- Extends a damper's piston downward, so that both oil chambers have the same area. Distances are from the piston's lower face with the knee straight.
- Above: an M6 stud stands 10 mm out of the piston. This part screws onto it and clamps the piston.
- Guide bush, 10 mm bore: 44.2 to 50.2 mm. Rod seal for 10 mm: groove from 51.2 to 55.2 mm.
- Beyond them a blind bore ends at 102.5 mm.
- Travel: 43.1 mm downward at full bend, less at every step.
- Braking the shin's swing pulls on the stud with about 1.4 kN.
- Hydraulic oil up to 120 bar on one side of the seal, air on the other.
- 1,000 a year.

Length is the tight point. Fully down, the rod must stop short of the blind bore's end: 102.5 − 43.1 = 59.4 mm at most. Fully up, its full diameter must still fill the seal, beyond 55.2 mm. I make it 58.5 mm. That leaves 0.9 mm at the bottom, and with a 2 mm taper on the tip, 1.3 mm beyond the seal groove. The taper leads the rod through the seal's lip.

A seal that is rubbed at every step needs a hard, fine surface, so the rod is 42CrMo4, turned, ground to 9.96 mm and hard chromed. The upper end is tapped M6 with 11.5 mm of full thread, so the stud can't bottom before the face clamps. The swing load puts 1,400 / 20.1 = 70 MPa on the thread.

The model, in build123d:

```python
"""Tail rod."""

import math
from build123d import *

SLIP = 0.02  # off the shaft, in a located fit
COAT = 0.02  # more, for each hard anodised or chromed face in a fit
ROD_D = 10
STUD_D = 6
STUD_TAP = 11.5
TAIL_L = 58.5
ROD_GROUND = ROD_D - SLIP - COAT
PITCHES = {1.6: 0.35, 2: 0.4, 2.5: 0.45, 3: 0.5, 4: 0.7, 5: 0.8, 6: 1, 8: 1.25, 10: 1.5}


def turned(*points):
    """The outline (r, z) revolved about z."""
    with BuildPart() as part:
        with BuildSketch(Plane.XZ):
            with BuildLine():
                Polyline(*points, close=True)
            make_face()
        revolve(axis=Axis.Z)
    return part.part


def point_length(d):
    return d / 2 / math.tan(math.radians(59))


def tap_drill(d, depth):
    """Diameter and depth of the hole for a coarse thread that deep."""
    return d - PITCHES[d], depth + 2 * PITCHES[d]


def tapped(at, along, d, depth):
    core, deep = tap_drill(d, depth)
    return Plane(at, z_dir=along) * turned((0, 0), (d / 2, 0), (d / 2, depth), (core / 2, depth), (core / 2, deep), (0, deep + point_length(core)))


r = ROD_GROUND / 2
with BuildPart() as rod:
    add(turned((0, -TAIL_L), (r - 0.8, -TAIL_L), (r, 2 - TAIL_L), (r, 0), (0, 0)))
    add(tapped((0, 0, 0), (0, 0, -1), STUD_D, STUD_TAP), mode=Mode.SUBTRACT)

result = rod.part
```
